- Head of a lifting column; it carries both arms of a rehabilitation exoskeleton. 20 a year.
- Datum: column axis, top face z = 0, y rearward. The column top is 98 × 86 mm with M8 threads at x ±37, y ±31, 26 mm deep.
- Two drives, axes along y at x ±50, z 187. Their output faces lie at y 20, their bodies point forward. Each has a 94 mm housing with eight M3 threads on an 87 mm circle, a bearing of 70 mm outside diameter to clamp, an O-ring that needs a 65.4 mm bore, and a 5 mm stop pin on the 87 mm circle, outward.
- Links turn directly behind y 20. Within x ±94 they come down to z 63.7 at their lower stop.
- In front, each side carries driver boards of 64 × 54 mm, holes 56 × 46. Cables of up to 12 and 8 mm a side come through from behind.
- A handle beam shares the rear column screws.
- On each side a front cover is screwed to an M3 post, which stands on the yoke at x ±50, z 75.
- Each arm held forward tilts its drive with about 85 N m.

Two heavy arms hang on four M8 threads, so I want one stiff piece without joints. It is milled from a 6061 block; at 20 a year a casting pattern wouldn't pay.

A neck 62 mm high and 94 mm deep widens from 100 to 188 mm. From it rises a plate 14.5 mm thick, whose rear face stays 0.5 mm off the turning links. Round each drive a 95 mm pocket leaves a 7 mm seat: its 2 mm recess clamps the bearing, and the screws pull the housing up from behind.

Both arms forward give 170 N m. Counted only 7 mm thick over 188 mm, the plate sees 170,000 / (188 × 7² / 6) = 111 MPa below the bores; 6061-T6 yields at about 275.

The front column screws are sunk 12 mm. The rear ones pass plain holes, and clamp the beam too. Boards lie over 6 mm pockets, and the cable holes sit just above the beam.

Behind the plate, the neck's top corners would at full height lie only 1.7 mm under the links at their lowest, and a finger would be crushed there. So beyond x ±48, beside the beam, these corners are milled down to z 38, which leaves 25.7 mm under the links. A 12 mm cutter reaches them from behind.

CAD program (CadQuery, mm):

```python
"""Yoke, built about the column's axis. Its z counts from the floor: the column's top face lies at YOKE_Z = 855. J1_Y and COLUMN_Y count from the shoulders."""

import math
import cadquery as cq

SHOULDER_Z = 1042
J1_X, J1_Y = 50, 233  # output faces of the girdle drives
BUNDLE_D = 12
CORD_D = 8
COLUMN_Y = 213
COLUMN_D = 94
YOKE_Z = 855
PORT_X = 37
PORT_Y = 31
NECK_H, NECK_HALF, NECK_FOOT, NECK_WAIST = 62, 94, 50, (63, 30)
NECK_CORNER = (48, 38, 6)  # behind the plate, beyond this x, the neck is only this high: a finger gap of 25 under the lowered links; and the cutter's radius
YOKE_T, YOKE_R = 14.5, 49.5
YOKE_BOARD_Z, CENTRE_SCREW_Z, PORTS = 964, 930, {"bundle": (13, BUNDLE_D), "lead": (25.5, CORD_D)}  # ports: place, and the largest cable
BEAM_T = 8
PLATE_T, PLATE_GAP = 7, 0.5
BOARD_L = 64
BOARD_W = 54
BOARD_HOLES = (56, 46)
BEARING_Z = 5.5
HOUSING_Z = PLATE_GAP + PLATE_T
STOP_PIN = 5
H7, K5 = 0.03, 0.01  # a seat over, and a journal over, the bought part's size

# the heavy drive's diameters
OD = 94
BEARING = (45, 70)  # crossed roller bearing: bore, outside
FLANGE = 65
MOUNT_PCD = OD - 7

PITCH = {3: 0.5}
CORE = {3: 2.5}
CLEAR = {3: 3.4, 8: 9}
COUNTERBORE = {3: 6, 8: 14}
COVER_THREAD = 7.5

YOKE_REAR = J1_Y - COLUMN_Y - PLATE_GAP
YOKE_FRONT, NECK_TOP, BEAM_TOP = YOKE_REAR - YOKE_T, YOKE_Z + NECK_H, YOKE_Z + NECK_H + BEAM_T


def tap(body, plane, points, size, depth):
    """A thread, and under it the run-out of its core drill."""
    body = body.copyWorkplane(plane).pushPoints(points).hole(size, depth)
    return body.copyWorkplane(plane).pushPoints(points).hole(CORE[size], depth + 2 * PITCH[size])


def make_neck():
    neck = (
        cq.Workplane("XZ")
        .moveTo(-NECK_FOOT, YOKE_Z)
        .lineTo(NECK_FOOT, YOKE_Z)
        .threePointArc((NECK_WAIST[0], YOKE_Z + NECK_WAIST[1]), (NECK_HALF, NECK_TOP - 2))
        .lineTo(NECK_HALF, NECK_TOP)
        .lineTo(-NECK_HALF, NECK_TOP)
        .lineTo(-NECK_HALF, NECK_TOP - 2)
        .threePointArc((-NECK_WAIST[0], YOKE_Z + NECK_WAIST[1]), (-NECK_FOOT, YOKE_Z))
        .close()
        .extrude(COLUMN_D / 2, both=True)
    )
    # the corners beside the handle beam
    x, high, radius = NECK_CORNER
    corner = (
        cq.Workplane("XY", origin=(x, YOKE_REAR, YOKE_Z + high))
        .box(2 * NECK_HALF - x, COLUMN_D, SHOULDER_Z - YOKE_Z - high, centered=False)
        .edges("|Y").edges("<X").edges("<Z")
        .fillet(radius)
    )
    return neck.cut(corner).cut(corner.mirror("YZ"))


def make_plate():
    waist_z = SHOULDER_Z - math.sqrt(YOKE_R**2 - (NECK_HALF - J1_X) ** 2)
    bridge_x, bridge_z = J1_X - math.sqrt(YOKE_R**2 - 25**2), SHOULDER_Z + 25
    return (
        cq.Workplane("XZ", origin=(0, YOKE_FRONT, 0))
        .moveTo(-NECK_HALF, NECK_TOP)
        .lineTo(NECK_HALF, NECK_TOP)
        .lineTo(NECK_HALF, waist_z)
        .threePointArc((J1_X, SHOULDER_Z + YOKE_R), (bridge_x, bridge_z))
        .lineTo(-bridge_x, bridge_z)
        .threePointArc((-J1_X, SHOULDER_Z + YOKE_R), (-NECK_HALF, waist_z))
        .close()
        .extrude(-YOKE_T)
        .edges("|Y").edges(">>Z[1]").fillet(12)
        .edges("|Y").edges(">Z").fillet(6)
    )


def drive_seat(body, side):
    """What carries a drive: the bore that its seal runs in, the recess that clamps its bearing, its screws, its stop pin, and room for its housing."""
    bore, seat, rear = FLANGE + 0.4, BEARING[1] + H7, HOUSING_Z
    front = rear + YOKE_T - PLATE_T
    section = [
        (0, PLATE_GAP),
        (bore + 1, PLATE_GAP),
        (bore, PLATE_GAP + 0.5),
        (bore, BEARING_Z - 0.5),
        (bore + 1, BEARING_Z),
        (seat, BEARING_Z),
        (seat, rear - 0.5),
        (seat + 1, rear),
        (OD + 1, rear),
        (OD + 1, front),
        (0, front),
    ]  # (diameter, depth from the drive's output face)
    way = (
        cq.Workplane("XY", origin=(side * J1_X, J1_Y - COLUMN_Y, SHOULDER_Z))
        .polyline([(d / 2, -z) for d, z in section])
        .close()
        .revolve(360, (0, 0, 0), (0, 1, 0))
    )
    screws = cq.Workplane("ZX", origin=(side * J1_X, YOKE_REAR, SHOULDER_Z))
    pin = cq.Workplane("XZ", origin=(side * (J1_X + MOUNT_PCD / 2), YOKE_REAR - PLATE_T, SHOULDER_Z))
    return (
        body.cut(way)
        .copyWorkplane(screws)
        .polarArray(MOUNT_PCD / 2, 22.5, 360, 8)
        .cboreHole(CLEAR[3], COUNTERBORE[3], 3.2, PLATE_T)
        .copyWorkplane(pin)
        .pushPoints([(0, 0)])
        .hole(STOP_PIN - 2 * K5, PLATE_T)
    )


def board_seat(body, side, depth):
    """A pocket under a driver board that leaves a land for each of its screws."""
    plane = cq.Workplane("XZ", origin=(side * J1_X, YOKE_FRONT, YOKE_BOARD_Z))
    for length, width in [(BOARD_L + 4, BOARD_HOLES[1] - 9), (BOARD_HOLES[0] - 9, BOARD_W + 4)]:
        pocket = (
            cq.Workplane("XZ", origin=(side * J1_X, YOKE_FRONT, YOKE_BOARD_Z))
            .rect(length, width)
            .extrude(-depth)
            .edges("|Y")
            .fillet(5.5)
        )
        body = body.cut(pocket)
    holes = [(i * BOARD_HOLES[0] / 2, j * BOARD_HOLES[1] / 2) for i in (-1, 1) for j in (-1, 1)]
    return tap(body, plane, holes, 3, COVER_THREAD)


def make_yoke():
    yoke = make_neck().union(make_plate())
    front = cq.Workplane("XZ", origin=(0, YOKE_FRONT, 0))
    for side in (-1, 1):
        yoke = drive_seat(yoke, side)
        yoke = board_seat(yoke, side, 6)
        yoke = tap(yoke, front, [(side * J1_X, CENTRE_SCREW_Z)], 3, COVER_THREAD)
        # the cables' ways through the plate, just above the handle beam
        for x, d in PORTS.values():
            yoke = yoke.copyWorkplane(front).pushPoints([(side * x, BEAM_TOP + d / 2)]).hole(d + 1, YOKE_T)
    top = cq.Workplane("XY", origin=(0, 0, NECK_TOP))
    return (
        yoke.copyWorkplane(top)
        .pushPoints([(-PORT_X, -PORT_Y), (PORT_X, -PORT_Y)])
        .cboreHole(CLEAR[8], COUNTERBORE[8], 12, NECK_H)
        .copyWorkplane(top)
        .pushPoints([(-PORT_X, PORT_Y), (PORT_X, PORT_Y)])
        .hole(CLEAR[8], NECK_H)
    )


result = make_yoke()
```
